Stone slabs are pushed by hand onto a carving machine over a row of five wheels. Each wheel needs a holder on the machine's front member.

Heights are from that member's flat steel top; lengths are from the axle.

- Wheel: 44 mm in diameter, 30 mm wide, axis at 36 mm. It turns on a sleeve 31 mm long, held by a 6 mm screw through it.
- The slab passes at 58 mm; nothing else may reach that high.
- The flat top runs 40 mm forward of the axle. A raised rim stands 66 mm behind it.
- Wheels stand 270 mm apart.
- A 500 kg slab may rest on only two wheels: 2.5 kN on one.
- Water and stone grit all day.
- A damaged holder must come off from above.
- Quantity: 1000 a year.

A U of 4 mm sheet holds both ends of the axle and needs only laser cutting and two bends. The cheeks stand 31 mm apart, so the screw clamps the sleeve between them and the 30 mm wheel stays free.

Each cheek takes 1.25 kN. Its middle stands 6 mm outside the point where the bend meets the base, so the bend sees 1250 x 6 / (36 x 4²/6) = 78 MPa. S355 yields at 355 MPa, 4.5 times as much. That leaves room for a slab let go as it touches the wheels, which doubles the load, but not for one that is dropped on: if wheel and holder give 0.2 mm under the resting slab, a fall of 1.2 mm already brings the bend to its yield point. A holder bent in this way must be replaced.

The cheeks end at 46 mm, 12 mm below the slab, and taper toward the top. The base runs out 38 mm each way, under the 40 mm limit. Its two 6.6 mm holes lie 30 mm from the axle, beyond the wheel's 22 mm radius, so a key reaches the screws from above with the wheel in place. Powder coating protects it from the water.

The part in FreeCAD (millimetres):

```python
"""Wheel fork."""

import FreeCAD as App
import Part
from FreeCAD import Vector

UP = Vector(0, 0, 1)
RIGHT = Vector(1, 0, 0)
SIDES = (1, -1)  # back, front
CLEAR = {4: 4.5, 5: 5.5, 6: 6.6, 8: 9, 10: 11, 12: 13.5}
AXLE_Z = 36
FORK_T = 4
FORK_L = 76
FORK_GAP = 31
FORK_HOLES = (-30, 30)


def rods(points, way, d, length):
    return [Part.makeCylinder(d / 2, length, Vector(*p), way) for p in points]


def trough(half, depth, bottom, top, r):
    """A block along y, with its two bottom edges rounded to r."""
    block = Part.makeBox(2 * half, depth, top - bottom, Vector(-half, -depth / 2, bottom))
    edges = [e for e in block.Edges
             if abs(e.CenterOfMass.z - bottom) < 1e-6 and abs(e.CenterOfMass.y) < 1e-6]
    return block.makeFillet(r, edges)


w, cheek, tip = FORK_GAP / 2 + FORK_T, 18, 10

# Bent sheet, with an inside radius of FORK_T
outside = trough(w, 2 * cheek, 0, AXLE_Z + tip, 2 * FORK_T)
inside = trough(w - FORK_T, 2 * cheek + 2, FORK_T, AXLE_Z + tip + 1, FORK_T)
fork = outside.cut(inside)

# Mounting plate
flat = w - 2 * FORK_T - 0.5
plate = Part.makeBox(2 * flat, FORK_L, FORK_T, Vector(-flat, -FORK_L / 2, 0))
corners = [e for e in plate.Edges if abs(e.CenterOfMass.z - FORK_T / 2) < 1e-6]
fork = fork.fuse(plate.makeFillet(4, corners)).removeSplitter()

# Tapered cheeks
cuts = []
for s in SIDES:
    points = [(s * cheek, 12), (s * cheek, AXLE_Z + tip), (s * 7, AXLE_Z + tip)]
    wire = Part.makePolygon([Vector(-w, y, z) for y, z in points + points[:1]])
    cuts.append(Part.Face(wire).extrude(RIGHT * (2 * w)))

cuts += rods([(-w, 0, AXLE_Z)], RIGHT, CLEAR[6], 2 * w)
cuts += rods([(0, y, 0) for y in FORK_HOLES], UP, CLEAR[6], FORK_T)

result = fork.cut(cuts).removeSplitter()
Part.show(result)
```
